Design the cross member that carries a patient's calf between the two side rails of a leg trainer. The rails' inner faces are 188 mm apart. On top sits a channel 30 mm wide that holds the calf cradle; its underside is the datum. Midway along the part the rails' lower edges are 62.8 mm above that datum, and they rise toward the foot at 8 degrees. The channel rests on the part over 58 mm and runs on toward the knee, so the leg's weight, up to 150 N, acts about 40 mm toward the knee from the part's middle. The part also has to keep the two rails square to each other. At full bend the thigh frame swings up close beneath it, so it must stay shallow below the datum. It is used indoors and wiped often, and 1,500 are needed each year.

One U of sheet does the whole job: a floor under the channel and a leg up to each rail. Laser and two bends make it from 2.5 mm S235, and it is welded in and powder coated with the calf frame. A tube with separate uprights would hang lower and need more seams.

The floor is 64 mm long. Taken as a simple beam over 183 mm with 150 N in the middle, it sees 6.9 N m on 67 mm³, or 103 MPa of the steel's 235. The tipping load twists each half with 3 N m, about 23 MPa in shear. Only its own 2.5 mm lies below the datum.

The legs widen to 76 mm at the top, which gives a longer weld against the tipping load and holds the rails square. Their top edges follow the 8 degree slope, about 64 mm high at the knee end and 75 at the foot end. They lap the inside of each rail by 4 mm, enough for a fillet along the rail's lower edge.

The part in CadQuery (millimetres):

```python
"""Cradle bracket. The U under the calf that joins the ankle rails, so that the cradle keeps its place to the foot.

z = 0 is the underside of its floor; the channel's underside, the datum, lies at z = 2.5. x runs toward the knee from the part's middle.
"""

import math
import cadquery as cq

KNEE = (-228, 455)
FRAME = 2
HEAVY = 2.5
PLATE = 5
RAIL_SLOPE = 8
RAIL_Y = 101
RAIL_LOW = -30
BRACKET_X, BRACKET_L, BRACKET_Z = -346, 64, 376
BRACKET_LAP = 4  # on the inside of the ankle rails

RAIL_INSIDE = RAIL_Y - FRAME - PLATE

slope, wide = math.radians(RAIL_SLOPE), BRACKET_L / 2 + 6
high = [KNEE[1] + (RAIL_LOW + BRACKET_LAP) / math.cos(slope) + (KNEE[0] - BRACKET_X - x) * math.tan(slope) - BRACKET_Z for x in (-wide, wide)]

# The bent sheet; the inside radius is one thickness.
inside = (
    cq.Workplane("XY")
    .box(2 * BRACKET_L, 2 * (RAIL_INSIDE - HEAVY), high[0], centered=(True, True, False))
    .edges("|X and <Z")
    .fillet(HEAVY)
    .translate((0, 0, HEAVY))
)
bracket = (
    cq.Workplane("XY")
    .box(2 * BRACKET_L, 2 * RAIL_INSIDE, high[0], centered=(True, True, False))
    .edges("|X and <Z")
    .fillet(2 * HEAVY)
    .cut(inside)
)

# Its outline from the side, with the upper corners rounded.
outline = (
    cq.Workplane("XZ", origin=(0, RAIL_INSIDE, 0))
    .polyline([
        (-BRACKET_L / 2, -1),
        (BRACKET_L / 2, -1),
        (BRACKET_L / 2, 8),
        (wide, high[1]),
        (-wide, high[0]),
        (-BRACKET_L / 2, 8),
    ])
    .close()
    .extrude(2 * RAIL_INSIDE)
    .edges("<X or >X")
    .fillet(4)
)

result = bracket.intersect(outline)
```
